The camera head of a fire robot rides on two posts that slide out of the mast. This is the rear, thinner one.

Heights run up from the top of the mild steel lifting carriage, on which the post stands and to which it is welded.

- The head's floor is at 624.
- A plastic guide steadies the post along its travel of 400 mm; its opening is 30.6 square with corners of 4.
- A steel plug, 25 square and 50 long, sits in the post's upper end and takes the head's screw. Four M3 screws hold it from the left, 7 either side of the middle, at heights 582 and 612.

With the head fully raised, a jolt bends the two posts with 130 N m where they leave the guide. Assume that this one may have to take it all. Keep it light, since the motor lifts it. Rain runs down it. 60 a year.

The guide's opening and the hollow end for the plug call for a 30 mm square tube, and the carriage for a steel that welds. Stock tube in S235 with a 2 mm wall does it: sawn to 624 mm, drilled, and painted after welding.

The wall is settled by the jolt. The section modulus is about 1,800 mm³, so 130 N m gives some 70 MPa even if the front post takes nothing. A thicker wall would only add weight, and the 25 mm plug would no longer fit much beyond this one: the tube is 26 mm inside.

The tube's 4 mm outer corners match the guide's, with 0.3 mm of play on each side.

Four 3.4 mm holes go through the left wall only. Their screws draw the plug against that wall, so its loose fit doesn't matter.

CAD program (CadQuery, mm):

```python
"""Rear post."""

import cadquery as cq

CLEAR = {3: 3.4, 4: 4.5, 5: 5.5, 6: 6.6, 8: 9, 10: 11, 12: 13.5, 16: 18}
CARRIAGE_Z = 600
CARRIAGE_T = 12
POSTS = ((188, 40), (322, 30))
POST_WALL = 2
PLUG_SCREWS = [(POSTS[1][0] + x, z) for x in (-7, 7) for z in (1194, 1224)]
HEAD_Z = 1236


def drill(plane, spots, d, depth):
    """Holes that go into the piece from the plane."""
    return plane.pushPoints(spots).circle(d / 2).extrude(-depth)


REAR_POST_L, POST_R = HEAD_Z - CARRIAGE_Z - CARRIAGE_T, 4


def lift_post(size, length):
    bore = size - 2 * POST_WALL
    outer = cq.Workplane("XY").rect(size, size).extrude(length).edges("|Z").fillet(POST_R)
    inner = cq.Workplane("XY").rect(bore, bore).extrude(length).edges("|Z").fillet(POST_R - POST_WALL)
    return outer.cut(inner)


def plug_screws(length):
    """Where they lie on the left face of a piece of this length that ends under the head."""
    return [(x - POSTS[1][0], z - HEAD_Z + length) for x, z in PLUG_SCREWS]


left_face = cq.Workplane("XZ", origin=(0, -POSTS[1][1] / 2, 0))
post = lift_post(POSTS[1][1], REAR_POST_L).cut(
    drill(left_face, plug_screws(REAR_POST_L), CLEAR[3], POST_WALL)
)

result = post
```
